A rigid link closes over each air joint on a therapy glove's fingers from above; 260,000 a year.

Datum: the air axis, z up from the finger, x = 0 and 16 at the link's two ends. Bellows folds of 14.5 mm begin 0.2 mm outside each end. Their necks, 10.4 mm across, enter the link and end in collars that measure 11.7 mm once stretched on a nipple; these must not slip out. In five of 13, an air fitting with a 10.1 mm boss and an 11.6 mm shoulder replaces the rear neck.

A sewn seat lies below, its top at z = -8 and 15.5 mm wide. Its end saddles, 11.8 mm wide, hold the necks' lower halves. Two hooks at x = 5 to 11 have stems 11.7 mm apart outside and barbs 12.7 mm across, from z = -3.0 to -1.3. The link must snap onto them, hold, and come off for washing. Nothing may catch on sleeves.

The link is a hood: round on top like the bellows, flat at the sides, open below. At 14.5 mm wide it lines up with the folds and offers nothing to catch on.

The end walls are 1.2 mm thick. Each has a half-round opening of 10.3 mm, which closes on the 10.4 mm neck and keeps the 11.7 mm collar inside. Below the axis the opening is as wide as the room, so that the seat's saddle can enter.

The side walls are 1.3 mm thick and stand 11.9 mm apart inside. A groove 0.5 mm deep takes the barbs, with 0.05 mm of play under them, and leaves 0.8 mm of wall. It runs the full length and is open at both ends: slides can form it, and a thin blade can push a hook free for washing.

Acetal suits the snap and the thin walls. The ends lean 2° and the sides 0.6°, so that the part leaves the injection mould.

CAD program (build123d, mm):

```python
"""Connector."""

import math
from build123d import *

LINK_L, LINK_W = 16, 14.5
AXIS_H = 9.5  # of the air passage over the cloth
SIDE_DRAFT, END_DRAFT = 0.6, 2
SKIRT_T, JAW_T = 1.3, 1.2  # a connector's side walls, and its end walls, which are the upper jaws on the bellows' necks
CAP_TOP_L, CAP_FOOT_L = 9.5, 14.5
CAP_RIB = (1, 0.8)  # thickness and depth of the two ribs that hold a cap against its bellows' thrust
JAW_D = 10.3
SEAT_T = 1.5
HOOK_L, HOOK_T, HOOK_BARB, HOOK_HEAD = 6, 1, 0.5, 1.7
HOOK_Z = 6.5  # of the barb over the cloth: a stem of 5 gives 0.4, a strain of 2.4%
PLAY, SLACK = 0.1, 0.2  # a side where a part gives, and where two mouldings must pass
SKIRT_Z = SEAT_T - AXIS_H
HOOK_Y = LINK_W / 2 - SKIRT_T - PLAY  # the outer face of a hook's stem
CAP_GROOVE = (LINK_L + HOOK_L) / 2 + PLAY  # where a cap's grooves end
BEVEL = Plane((CAP_FOOT_L, 0, SKIRT_Z), x_dir=(0, 1, 0), z_dir=(LINK_W / 2 - SKIRT_Z, 0, CAP_FOOT_L - CAP_TOP_L))


def arch(side, end, cap=False):
    """A connector's body, that far inside its sides and its ends: round on top, flat at the sides."""
    half, lean = LINK_W / 2 - side, math.radians(END_DRAFT)
    foot = half - SKIRT_Z * math.tan(math.radians(SIDE_DRAFT))
    with BuildPart(mode=Mode.PRIVATE) as part:
        with BuildSketch(Plane.YZ.offset(-1)):
            with BuildLine():
                ThreePointArc((half, 0), (0, half), (-half, 0))
                Polyline((-half, 0), (-foot, SKIRT_Z), (foot, SKIRT_Z), (half, 0))
            make_face()
        extrude(amount=LINK_L + 2)
        front = BEVEL.offset(-end) if cap else Plane((LINK_L - end, 0, 0), z_dir=(math.cos(lean), 0, math.sin(lean)))
        for plane in (Plane((end, 0, 0), z_dir=(-math.cos(lean), 0, math.sin(lean))), front):
            split(bisect_by=plane, keep=Keep.BOTTOM)
        if cap or side:
            fillet(part.faces().filter_by(front)[0].edges().sort_by(Axis.Z)[1:], 0.5)
    return part.part


def jaw_gap(x):
    """The opening in a connector's end: half round over the neck, and below that as wide as the seat's saddle."""
    half = LINK_W / 2 - SKIRT_T
    foot = half - SKIRT_Z * math.tan(math.radians(SIDE_DRAFT))
    with BuildPart(mode=Mode.PRIVATE) as room:
        with BuildSketch(Plane.YZ.offset(x)):
            Polygon((-foot, SKIRT_Z), (foot, SKIRT_Z), (half, 0), (-half, 0), align=None)
            Circle(JAW_D / 2)
        extrude(amount=2 * JAW_T, both=True)
    return room.part


def hook_groove(side, start, end):
    """The groove inside a skirt, in which a hook catches. A blade pushed into its open end frees the one hook, and the connector swings off the other."""
    low = (Align.MIN, Align.MAX if side > 0 else Align.MIN, Align.MIN)
    return Pos(start, side * (HOOK_Y + HOOK_BARB + PLAY), HOOK_Z - AXIS_H - PLAY / 2) * Box(
        end - start, HOOK_BARB + PLAY + HOOK_T, HOOK_HEAD + 2 * PLAY, align=low, mode=Mode.PRIVATE)


def cap_ribs():
    """They stand behind the hooks, on which they bear when the bellows pushes the cap toward the fingertip."""
    (thick, deep), face = CAP_RIB, (LINK_L - HOOK_L) / 2 - SLACK
    with BuildPart(mode=Mode.PRIVATE) as part:
        with BuildSketch(Plane.XY.offset(SKIRT_Z)):
            with Locations(*[(face - thick / 2, side * (LINK_W / 2 - SKIRT_T)) for side in (-1, 1)]):
                Rectangle(thick, 2 * deep)
        extrude(amount=AXIS_H + JAW_D / 2, taper=-SIDE_DRAFT)
        chamfer(part.edges().group_by(Axis.Z)[0].group_by(Axis.X)[-1], 0.4)
        add(arch(0, 0, cap=True), mode=Mode.INTERSECT)
    return part.part


cap = False

with BuildPart() as part:
    add(arch(0, 0, cap))
    add(arch(SKIRT_T, JAW_T, cap), mode=Mode.SUBTRACT)
    for x in (0,) if cap else (0, LINK_L):
        add(jaw_gap(x), mode=Mode.SUBTRACT)
    if cap:
        add(cap_ribs())
    for side in (-1, 1):
        add(hook_groove(side, -1, CAP_GROOVE if cap else LINK_L + 1), mode=Mode.SUBTRACT)

result = part.part
```
